Two hinges carry a thin plastic cargo lid, and something stiff has to back them from inside. That is your part.

Work from the middle of the hinge screws' line, on the lid's flat underside. The M5 screws come from above at x = ±118 and ±142. They pass through the lid in steel sleeves, 8 mm in diameter, that stand on your part; about 6 mm of thread reaches below the lid. A 20 mm square rib and a spring lug, both of steel, join it at the middle.

A gas spring pushes there with 200 N, forward and upward. The loading opening's edge lies 22 mm behind the screws, and the part has to swing past it. No loose nuts, please: the hinges are fitted from outside. 300 a year, in damp air.

The spring's push must reach the hinges without loading the plastic. A flat bar across both hinges does it, since the sleeves pass the screws' clamp from steel to steel.

Between the inner screws the span is 236 mm. Taken straight up, the 200 N push in the middle gives 11.8 N m, and a 25 x 6 bar laid flat has 150 mm³: 79 MPa. S355 leaves plenty, and the rib and lug weld straight onto it.

The 6 mm thickness is also the thread. It gives an M5 screw 1.2 diameters of grip, so the holes are tapped and no nuts are needed. The 25 mm width puts the rear edge 12.5 mm behind the screws, inside the 22 mm that the opening allows.

At 310 mm long, the bar reaches 13 mm past the outer screws. It is stock flat bar, sawn square, drilled and tapped. Bare S355 would rust in damp air, so it is painted once the rib and lug are welded on, with the threads masked.

The model, in build123d:

```python
"""Lid bracket, from the middle of its lower face; the lid's underside lies on its upper face, at z = 6."""

from build123d import *

SIDES = (1, -1)
HINGE_X = 130
HINGE_HOLE_X = 12
HINGE_SCREW_X = [s * HINGE_X + k * HINGE_HOLE_X for s in SIDES for k in SIDES]
BRACKET_HALF = 155
LID_BAR = (25, 6)
LOW = (Align.CENTER, Align.CENTER, Align.MIN)
size = LID_BAR
length = 2 * BRACKET_HALF
holes = HINGE_SCREW_X
d = 5

with BuildPart() as bar:
    Box(length, *size, align=LOW)
    with Locations(*[(x, 0) for x in holes]):
        Hole(d / 2)

result = bar.part
```
